Two of these pins stand on the steel frame of a centrifuge's lid lock; the catch turns on the lower one, and the upper one guides and stops it. The frame is 1.5 mm sheet with 4 mm holes, and from its back face the 1.5 mm thick catch runs centred at 8 mm, with a 4.2 mm hole at the lower pin and a slot 4.8 mm high at the upper, where 5 mm thick weights on both sides of the catch leave a window of 14.5 x 9.5 mm. When someone pulls the locked lid with 200 N, the catch loads the lower pin sideways with 200 x 251 / 233 = 215 N; the catch must swing freely yet not slip off, and two per machine make 8,000 a year.

The load acts 6.5 mm in front of the frame, so the pin is mainly bent: 215 x 6.5 = 1,400 N mm. A plain 4 mm pin would see 1,400 / 6.3 = 222 N/mm² at the sheet, more than the 200 or so at which soft 304 yields. The body is therefore 8 mm thick, where the stress is 28 N/mm², and its shoulder braces the pin against the frame. It still passes the weights' window with 0.75 mm above and below.

The pin is turned from bar. A 4 mm tail goes through the frame and is riveted to a head 5.2 mm wide and 0.7 mm high; 304 is soft enough for that and does not rust.

In front, the body ends at 7.15 mm and a 4 mm journal carries the catch. A groove 3.2 mm in diameter and 0.65 mm wide takes a retaining clip at 8.9 mm. That leaves 1.75 mm for the 1.5 mm catch, so it swings freely.

The part in CadQuery (millimetres):

```python
"""Catch pivot."""

import cadquery as cq

LOCK_T = 1.5
PIVOT_D, PIVOT_BODY_D, PIVOT_SHOULDER, CLIP_D, CLIP_Z, CLIP_W, PIVOT_L, RIVET_HEAD = 4, 8, 7.15, 3.2, 8.9, 0.65, 10.8, (5.2, 0.7)

riveted = True

r, (head_d, head_h) = PIVOT_D / 2, RIVET_HEAD
tail = head_h * (head_d / PIVOT_D) ** 2
end = [(0, -head_h), (head_d / 2, -head_h), (head_d / 2, 0), (r, 0)] if riveted else [(0, -tail), (r, -tail)]

result = (
    cq.Workplane("XZ")
    .polyline([
        *end,
        (r, LOCK_T),
        (PIVOT_BODY_D / 2, LOCK_T),
        (PIVOT_BODY_D / 2, PIVOT_SHOULDER),
        (r, PIVOT_SHOULDER),
        (r, CLIP_Z),
        (CLIP_D / 2, CLIP_Z),
        (CLIP_D / 2, CLIP_Z + CLIP_W),
        (r, CLIP_Z + CLIP_W),
        (r, PIVOT_L - 0.3),
        (r - 0.3, PIVOT_L),
        (0, PIVOT_L),
    ])
    .close()
    .revolve(360, (0, 0, 0), (0, 1, 0))
)
```
